An air cylinder at the back of a laser cutter opens and shuts a sliding gate far forward in the smoke duct. Design the rod between them.

Measure from the gate end. The washer on the gate and the nut on the cylinder's piston rod face each other 2860 mm apart. At the gate an M8 screw enters the rod by 15 mm. At the cylinder an M8 stud enters by 13 mm. On the way the rod passes through 15 mm holes in two other gates, about 1170 and 2260 mm along, which also steady it. Just before the cylinder it leaves the duct through a slot 15 mm high.

The stroke is 80 mm. The cylinder pushes with 295 N and pulls with 227 N. The air is hot and dusty. One per machine, 150 a year.

Pushing is the hard case, since a long thin rod may buckle. The 15 mm holes allow a 14 mm bar, with 0.5 mm all round for dust and misalignment.

Its second moment is π x 14⁴ / 64 = 1890 mm⁴. Over the longest free stretch of 1170 mm it buckles at π²EI/L² = 2.9 kN, ten times the push. Even with no help from the holes in between, 2860 mm would hold 480 N.

It is round S235 bar, sawn to 2860 mm and tapped M8 in both ends. The threads run 17.5 mm deep, so neither the screw nor the stud bottoms, and 3 mm of wall stays around them. Pushing loads go face to face into washer and nut, not through the threads. At 3.5 kg one person can feed it in from the back.

The part in CadQuery (millimetres):

```python
"""Long pull rod. Here x = 0 is the cylinder end, and x runs forward to the gate end; both ends are alike."""

import cadquery as cq

PITCH = {3: 0.5, 4: 0.7, 5: 0.8, 6: 1, 8: 1.25, 10: 1.5, 12: 1.75, 24: 3}  # ISO 261

BAY = 1090
PULL_RODS = {f"{size} pull rod": 680 + BAY * bays for size, bays in (("Long", 2), ("Middle", 1), ("Short", 0))}
ROD_D = 14


def blind_tap(d, length):
    """The thread runs two pitches past the screw's tip, the core hole three more."""
    thread, core = length + 2 * PITCH[d], round(d - PITCH[d] + 0.01, 1) / 2
    drilled = thread + 3 * PITCH[d]
    return (
        cq.Workplane("XY")
        .polyline([(0, 0), (0, d / 2), (thread, d / 2), (thread, core), (drilled, core), (drilled + 0.6 * core, 0)])
        .close()
        .revolve(360, (0, 0, 0), (1, 0, 0))
    )


length = PULL_RODS["Long pull rod"]
tap = blind_tap(8, 15)

result = (
    cq.Workplane("YZ")
    .circle(ROD_D / 2)
    .extrude(length)
    .cut(tap)
    .cut(tap.mirror("YZ").translate((length, 0, 0)))
)
```
